A camera turns between two upright arms under a helicopter's nose. Each arm carries a motor or an encoder on its outside, which needs a cover against dust and fingers.

Datum: where the camera's pan and tilt axes cross; x outward along the tilt axis, z up.
- The arm lies from x = 32.5 to 42.5 mm. It is 84 mm wide from z = 55 mm up to the crown, and leaves the corners below that open. Its motor or encoder housing, 55 mm across, reaches x = 55 mm. Thin wires pass at up to x = 65 mm, between z = 0 and 30 mm.
- M2.5 threads lie in the arm's front and back edges at x = 37.5 mm: at y = ±54 for z = 0, and y = ±42 for z = 60 mm. The screws are 10 mm long.
- Inboard, the moving camera drum, of 67.5 mm radius about the tilt axis, ends at x = 32 mm.
- Above, a round crown of 62 mm radius begins at z = 71 mm.
- The ground is 118 mm below the datum.
- It pans with the camera, so it should be light. 80 a year.

A piece of a ball is the natural cover, since it looks much the same to the wind at every pan angle. I give it a 75 mm outer radius and a 1.8 mm wall. At z = 30 the inside still lies 68 mm from the pan axis, so it clears the wires at x = 65 by 3 mm. The lowest point stays 50 mm above the ground.

From z = 14 mm upward, the ball runs into a cone that meets the crown's 62 mm radius and stops 0.2 mm below it. The cover is cut off at x = 32.5, so it stays 0.5 mm clear of the drum.

Four solid lugs reach in to the arm's edges. Each has 5 mm of nylon under the screw head, which leaves 5 mm of the M2.5 screw for the arm, and a 5 mm recess sinks the head below the skin.

Above z = 30 mm the drum curves away from the cut edge. The wall and lugs alone would let dust in there, through an opening up to 15 mm wide below each upper lug, and one of about 10 x 6 mm between that lug and the crown. So a 1.8 mm web on each side closes these openings, flush with the cut at x = 32.5, from z = 28 mm up to the rim. It reaches in to 65 mm from the tilt axis, which is 2.5 mm behind the drum's edge, and stays 0.3 mm clear of the arm. The two webs add about 1 g.

Thin curved walls with lugs inside would mean much milling, so the cover is sintered in PA12 and painted. One shape fits both sides.

The part in OpenSCAD (millimetres):

```openscad
// Cheek cover.

$fn = 96;
BALL_FN = 180;
ARC_STEPS = 50;
eps = 0.01;

CLEAR_2_5 = 2.9;  // clearance hole of an M2.5 screw
BALL_R = 75;
NECK_R = 62;
YOKE_Z = 71;
CHEEK_X = 32.5;
ARM_W = 10;
CHEEK_SCREWS = [[42, 60], [54, 0]];  // y of the arm's edge, and height
ARM_HEAD = [84, 55];  // width of the arm's upper part, and height of its underside
// thickness, inner radius about the tilt axis, lower end, and room to the arm
WEB_T = 1.8;
WEB_R = 65;
WEB_Z = 28;
WEB_GAP = 0.3;
BOTH = [-1, 1];

YOKE_SCREW_X = CHEEK_X + ARM_W / 2;

// The ball, running up in a cone to the neck.
module ball_section(inset) {
    radius = BALL_R - inset;
    top = YOKE_Z - 0.2 + (inset > 0 ? 1 : 0);
    polygon(concat(
        [for (i = [0 : ARC_STEPS])
            let (a = -90 + 101 * i / ARC_STEPS)
            radius * [cos(a), sin(a)]],
        [[NECK_R - inset, top], [0, top]]
    ));
}

// The half of the ball on the +x side.
module half_ball(inset) {
    rotate([0, 0, -90])
        rotate_extrude(angle = 180, $fn = BALL_FN)
            ball_section(inset);
}

// The webs, which close the corners that the drum leaves open.
module webs() {
    translate([-eps, 0, 0])
        rotate([90, 0, 90])
            linear_extrude(CHEEK_X + WEB_T + eps)
                difference() {
                    translate([-BALL_R, WEB_Z])
                        square([2 * BALL_R, BALL_R]);
                    circle(WEB_R, $fn = BALL_FN);
                    translate([-ARM_HEAD[0] / 2 - WEB_GAP, ARM_HEAD[1] - WEB_GAP])
                        square([ARM_HEAD[0] + 2 * WEB_GAP, BALL_R]);
                }
}

module room() {
    difference() {
        half_ball(1.8);
        for (s = CHEEK_SCREWS, side = BOTH)
            translate([CHEEK_X, side * (s[0] + 15.05), s[1]])
                cube([2 * ARM_W, 30, 9], center = true);
        webs();
    }
}

// A screw's hole, with the way in for its head.
module screw_hole() {
    translate([0, 0, -6])
        cylinder(d = CLEAR_2_5, h = 6 + eps);
    cylinder(r = 2.5, h = 15);
}

module cover() {
    difference() {
        intersection() {
            half_ball(0);
            translate([CHEEK_X, -BALL_R, -BALL_R])
                cube([BALL_R, 2 * BALL_R, 2 * BALL_R]);
        }
        room();
        for (s = CHEEK_SCREWS, side = BOTH)
            translate([YOKE_SCREW_X, side * (s[0] + 5), s[1]])
                rotate([-90 * side, 0, 0])
                    screw_hole();
    }
}

cover();
```
